A robot's main beam, a steel tube 240 mm wide, rests on this part, which crowns a welded steel pedestal. The pedestal below is 120 x 650 mm, centred on the origin with its long side along y, and 12 mm gussets run on from its ends along x = 0 to y = ±635 mm. Twelve M12 bolts come up from below into the beam at x = ±85 mm and y = ±122.5, ±367.5 and ±612.5 mm. The beam must lie flat, though welding will pull the pedestal out of true. A crash brings a moment of 17.5 kN m about the y axis. We build 300 a year.

Flatness after welding settles the process. The plate is laser-cut from 20 mm S235 and welded on, and the pedestal is stress relieved; only then is the top faced to 17.5 mm and drilled. The milled face stays bare.

The bolt rows are 170 mm apart, so the crash pulls one row with 17.5 / 0.17 = 103 kN. The bolts beside the pedestal stand 25 mm outside its wall. Only two of the row's six stand there, 34 mm from the plate's edge, and each bends a strip of about 4 × 25 + 1.25 × 34 = 142.5 mm. Should these two take the whole pull, the bending stress is 103,000 × 25 / (2 × 142.5 × 17.5² / 6) = 177 MPa, below the 225 MPa at which 20 mm S235 yields. The next two bolts, 42.5 mm past the pedestal's ends, relieve them.

At 238 mm the plate is just narrower than the beam. Its length of 1,310 mm runs 20 mm past the gussets' tips, which leaves room for the weld round them. The holes are 13.5 mm, plain, with the bolt heads on the underside.

The model, in build123d:

```python
"""Riser top."""

from collections import namedtuple
from build123d import *

UP, FRONT, FAR = Vector(0, 0, 1), Vector(1, 0, 0), Vector(0, 1, 0)  # FRONT: toward the mould; FAR: along the beam to the press
DOWN = -UP
BOTH = (-1, 1)
CLEAR = {3: 3.4, 4: 4.5, 5: 5.5, 6: 6.6, 8: 9, 10: 11, 12: 13.5, 16: 17.5, 20: 22}
SINK = {4: 8, 5: 10, 6: 11, 8: 15}
BEAM_W = 240
BEAM_WALL = 6
BEAM_AT = Vector(0, 0, 2820)
SEAT_STOCK = 2.5  # milled off a seat or a datum edge; it takes up the bow and twist of a weldment or an extrusion
NUT_BAR_X = 85
RISER_Y, RISER_FOOT = 4125, 2205
RISER_W, RISER_L, RISER_T = BEAM_W - 2, 1310, 20 - SEAT_STOCK  # top and base are milled parallel after welding and stress relief
RISER_HEAD = BEAM_AT.Z - RISER_T
RISER_AT, PEDESTAL_AT, RISER_TOP_AT = (Vector(0, RISER_Y, z) for z in (RISER_FOOT - RISER_T, RISER_FOOT, RISER_HEAD))


def frame(point, normal=UP, x=None):
    """A place whose z runs along normal."""
    return Location(Plane(point, x_dir=x or (FAR if abs(normal.X) > 0.9 else FRONT), z_dir=normal))


def row(start, way, pitch, count):
    return [start + way * (pitch * k) for k in range(count)]


def boss(points, way, d, length, mode=Mode.ADD):
    """Cylinders that run from the points along way."""
    with Locations(*[frame(p, way) for p in points]):
        Cylinder(d / 2, length, align=(Align.CENTER, Align.CENTER, Align.MIN), mode=mode)


def bore(points, way, d, depth, lead_in=0):
    boss(points, way, d, depth, Mode.SUBTRACT)
    if lead_in:
        with Locations(*[frame(p, way) for p in points]):
            Cone(d / 2 + lead_in, d / 2, lead_in, align=(Align.CENTER, Align.CENTER, Align.MIN), mode=Mode.SUBTRACT)


def rounded(plane, w, h, radius, middle=(0, 0)):
    with BuildSketch(plane) as flat:
        with Locations(middle):
            RectangleRounded(w, h, radius)
    return flat.sketch


Screws = namedtuple("Screws", "points way m length grip kind", defaults=["ISO4762"])


def through(screws, origin, thick, start=0):
    """Clearance holes, counterbored where the heads lie below the face."""
    points = [p - origin + screws.way * start for p in screws.points]
    bore(points, screws.way, CLEAR[screws.m], thick)
    if start + thick > screws.grip + 0.1:
        bore([p + screws.way * thick for p in points], -screws.way, SINK[screws.m], start + thick - screws.grip)


BEAM_BOLT_PITCH = 245
BEAM_BOLTS = Screws([p for s in BOTH for p in row(Vector(s * NUT_BAR_X, RISER_Y - 2.5 * BEAM_BOLT_PITCH, BEAM_AT.Z + BEAM_WALL), FAR, BEAM_BOLT_PITCH, 6)], DOWN, 12, 40, BEAM_WALL + RISER_T, "ISO4017")

with BuildPart() as plate:
    extrude(rounded(Plane.XY, RISER_W, RISER_L, 15), RISER_T)
    through(BEAM_BOLTS, RISER_TOP_AT, RISER_T, BEAM_WALL)

result = plate.part
```
